Wanted, 200 a year: the light-tight roof of a plate reader's dark box, 256 x 522 mm between walls with 3.4 mm holes 3 mm below its top, at y 25 to 497 every 118. At (x, y) in mm from centre line and front edge it carries a 5 kg lens column, 60 clear, on (±42, 254 and 338); a stacker frame on (±85, 30 and 182), whose 85.5 x 127.8 plates pass at (±57, 106) and whose 1.5 thick fork slides 10 beneath it; that fork's solenoid, held by M3 screws sunk from below at (−70, 227.5 and 247.5); a 22 x 42 barcode window at (85, 296); a door motor with a 20 mm pinion at (−86, 336); a door sensor at (101.5, 342); a cable grommet at (−121, 415); a control board and panels behind y 370; and a cover on (±40, −9). Door guides hang below on (±111, 42, 215, 307 and 480) and pass on a hand's 100 N. The door's sill hangs below on (0 and ±72, 28).

Optics, stacker, door and covers take their position from this roof, so its holes and seats belong in one flat piece. I mill it from 6 mm 6061 plate and anodise it black.

Six millimetres gives full M3 and M4 threads and room for the screws in its side edges. For the lens column I count only a strip 104 mm wide, less the 64 mm lens hole: 49 N x 256 / 4 = 3,140 N mm over 40 x 6² / 6 = 240 mm³ is 13 MPa, far below the yield of 6061.

The two plate openings are 88.3 x 130.5 mm, over 1 mm clear of a centred plate on every side. The release fork runs in a pocket 1.7 mm deep, which leaves it 0.2 mm under the stacker frame. The motor's hole is 22.1 mm, so the 20 mm pinion passes down through it. A tongue reaches 17 mm forward to the cover's screws.

CAD program (build123d, mm):

```python
"""Top plate. The front edge, from which the brief measures, is at y = -250 here, and the underside at z = 117."""

from build123d import *

UP = (0, 0, 1)
DOWN = (0, 0, -1)
RIGHT = (1, 0, 0)
FRONT = (0, -1, 0)
REAR = (0, 1, 0)
SIDES = (-1, 1)
CUT = Mode.SUBTRACT
PITCH = {3: 0.5, 4: 0.7, 5: 0.8, 6: 1, 10: 1.5}
CLEARANCE = {3: 3.4, 4: 4.5, 6: 6.6}
SHEET = 1.5


def facing(out, points):
    """Places for screws and holes whose heads look along out."""
    return [Location(Plane(point, x_dir=REAR if out[0] else RIGHT, z_dir=out)) for point in points]


def corners(x, y, z=0):
    return [Pos(i * x / 2, j * y / 2, z) for i in SIDES for j in SIDES]


def on(frame, places):
    return [frame * place for place in places]


def each(frames, places):
    return [frame * place for frame in frames for place in places]


def axes(origin, x, z):
    return Location(Plane(origin, x_dir=x, z_dir=z))


def span(size, middle=0):
    return middle - size / 2, middle + size / 2


NEST = (86.3, 128.5)
NEST_X = 57
NEST_Y = -144
MOTOR_PILOT = 22
BIG_COIL = (39, 28, 24, 13, 10, 20)
PULL = 10


def coil_screws(coil, grip):
    return facing(DOWN, [(-coil[0] / 2 + s * coil[5] / 2, 0, -grip) for s in SIDES])


SLAB = 6
BOX_X = 128
BOX_FRONT = -250
BOX_REAR = 272
CEILING = 117
TOP, OUTER_X = CEILING + SLAB, BOX_X + SHEET
TOP_SCREWS = [p for s in SIDES for p in facing((s, 0, 0), [(s * OUTER_X, y, TOP - SLAB / 2) for y in range(-225, 260, 118)])]
CABLE_BUSH = Pos(-121, 165, TOP)
BUSH_HOLE = 7.5
STANDOFF = 6
UNDER_LEAD_IN = 1
STACKER_SCREWS = corners(170, 152, 5)
STACKER, FORK = Pos(0, NEST_Y, TOP), Pos(-NEST_X, NEST_Y, TOP - SHEET - 0.2)
FORK_ARM, FORK_TAB = (NEST[0] / 2 + 3.4, NEST[0] / 2 + 14), (-13, 96)
RELEASE_COIL = axes((FORK_TAB[0] - NEST_X, NEST_Y + FORK_TAB[1] + PULL + 6, TOP), FRONT, UP)
DOOR = (212, 146)
DOOR_TRAVEL = 139
DOOR_TAIL = 244
PINION_X = -86
PINION_Y = 86
SPACER_H = 15
GUIDE_RUN = DOOR[1] / 2 + DOOR_TAIL + DOOR_TRAVEL
GUIDES = [Pos(s * DOOR[0] / 2, NEST_Y - DOOR[1] / 2 + GUIDE_RUN / 2, CEILING) * Rot(0, 0, 90 - 90 * s) for s in SIDES]
GUIDE_SCREWS = facing(DOWN, [(5.2, y, -SLAB) for y in (-219, -46, 46, 219)])
SILL, SILL_SCREWS = axes((0, NEST_Y - DOOR[1] / 2, CEILING), FRONT, UP), facing(DOWN, [(5.2, y, -SLAB) for y in (-72, 0, 72)])
SPACER_SCREWS = facing(DOWN, [(s * 14, s * 26, SPACER_H - 5) for s in SIDES])
DOOR_MOTOR = axes((PINION_X, PINION_Y, TOP + SPACER_H), RIGHT, DOWN)
LENS_Y = 46
OPTICS = Pos(0, LENS_Y, TOP)
PEDESTAL_FLANGE = 8
PEDESTAL_SCREWS = corners(84, 84, PEDESTAL_FLANGE - 1.5)
HOOD_H = 42
HOOD_BORE = (22, 42)
READER = Pos(85, LENS_Y, TOP + HOOD_H)
HOOD_SCREWS = [Pos(s * 11, s * 31, 5 - HOOD_H) for s in SIDES]
DOOR_SENSOR = Pos(101.5, 92, CEILING)
REAR_SCREWS = [Pos(s * 71, 261, TOP + SHEET) for s in SIDES]
CONTROL_BOARD_AT = Pos(0, 218, TOP + STANDOFF)
CONTROL_POSTS = on(Pos(0, -7), corners(110, 76))
NOSE_SCREWS = facing(DOWN, [(s * 40, -259, CEILING) for s in SIDES])
LEG_SCREWS = [Pos(s * 112, 135, TOP + SHEET) for s in SIDES]


def block(x, y, z, radius=0, mode=Mode.ADD):
    """A box between pairs of coordinates, with its upright edges rounded."""
    box = Solid.make_box(*(abs(b - a) for a, b in (x, y, z)), Plane((min(x), min(y), min(z))))
    add(box.fillet(radius, box.edges().filter_by(Axis.Z)) if radius else box, mode=mode)


def rod(d, start, end, places=((0, 0),), mode=Mode.ADD):
    """A cylinder along the z of each place."""
    with Locations(*places), Locations((0, 0, (start + end) / 2)):
        Cylinder(d / 2, abs(end - start), mode=mode)


def clear(places, m, grip, sunk=False):
    """Clearance holes under screw heads, countersunk for ISO 10642 if sunk."""
    rod(CLEARANCE[m], 0, -grip, places, CUT)
    if sunk:
        with Locations(*places):
            Cone(0, 1.15 * m, 1.15 * m, align=(Align.CENTER, Align.CENTER, Align.MAX), mode=CUT)


def tapped(places, m, grip, depth):
    """Threads that start grip below the screw heads, with the tap drill's run-out."""
    rod(m, -grip, -grip - depth, places, CUT)
    rod(m - PITCH[m], -grip, -grip - depth - 2 * PITCH[m], places, CUT)


def fork_outline(play=0, travel=0):
    with BuildSketch() as fork:
        for x, y in ((FORK_ARM, (-54, 92)), ((-FORK_ARM[1], -FORK_ARM[0]), (-54, 92)), (span(2 * FORK_ARM[1]), (80, 92)), (span(12, FORK_TAB[0]), (85, 100))):
            with Locations((x[0] - play, y[0])):
                Rectangle(x[1] - x[0] + 2 * play, y[1] - y[0] - 3 * (y[1] < 100) + travel, align=Align.MIN)
        fillet([v for v in fork.vertices() if play or v.Y < 85 or abs(v.X) > 30], 2.1 if play else 2.5)
    return fork.sketch


def ports(radius=2.5):
    with BuildSketch() as openings, GridLocations(2 * NEST_X, 0, 2, 1):
        RectangleRounded(*(side + 2 * UNDER_LEAD_IN for side in NEST), radius)
    return openings.sketch


with BuildPart() as plate:
    with BuildSketch(Plane.XY.offset(CEILING)) as outline:
        with Locations((0, (BOX_FRONT + BOX_REAR) / 2)):
            Rectangle(2 * BOX_X, BOX_REAR - BOX_FRONT)
        with Locations((0, BOX_FRONT)):
            Rectangle(104, 34)
        fillet([v for v in outline.vertices() if abs(v.X) < 60], 7)
        add(Pos(0, NEST_Y) * ports(), mode=CUT)
    extrude(amount=SLAB)
    extrude(FORK * fork_outline(0.2, PULL), SLAB, mode=CUT)
    rod(64, 0, -SLAB, [OPTICS], CUT)
    rod(MOTOR_PILOT + 0.1, SPACER_H, SPACER_H + SLAB, [DOOR_MOTOR], CUT)
    rod(BUSH_HOLE, 0, -SLAB, [CABLE_BUSH], CUT)
    rod(8, 0, SLAB, [DOOR_SENSOR], CUT)
    block(span(HOOD_BORE[0], READER.position.X), span(HOOD_BORE[1], LENS_Y), (CEILING, TOP), 7, CUT)
    clear(on(RELEASE_COIL, coil_screws(BIG_COIL, SLAB)), 3, SLAB, sunk=True)
    clear(NOSE_SCREWS, 3, SLAB)
    threads = on(STACKER, STACKER_SCREWS) + on(READER, HOOD_SCREWS) + on(DOOR_MOTOR, SPACER_SCREWS) + on(CONTROL_BOARD_AT, CONTROL_POSTS)
    rod(3, 0, -15, threads + REAR_SCREWS + LEG_SCREWS + each(GUIDES, GUIDE_SCREWS) + on(SILL, SILL_SCREWS), CUT)
    rod(4, 0, -15, on(OPTICS, PEDESTAL_SCREWS), CUT)
    tapped(TOP_SCREWS, 3, SHEET, 7.5)

result = plate.part
```
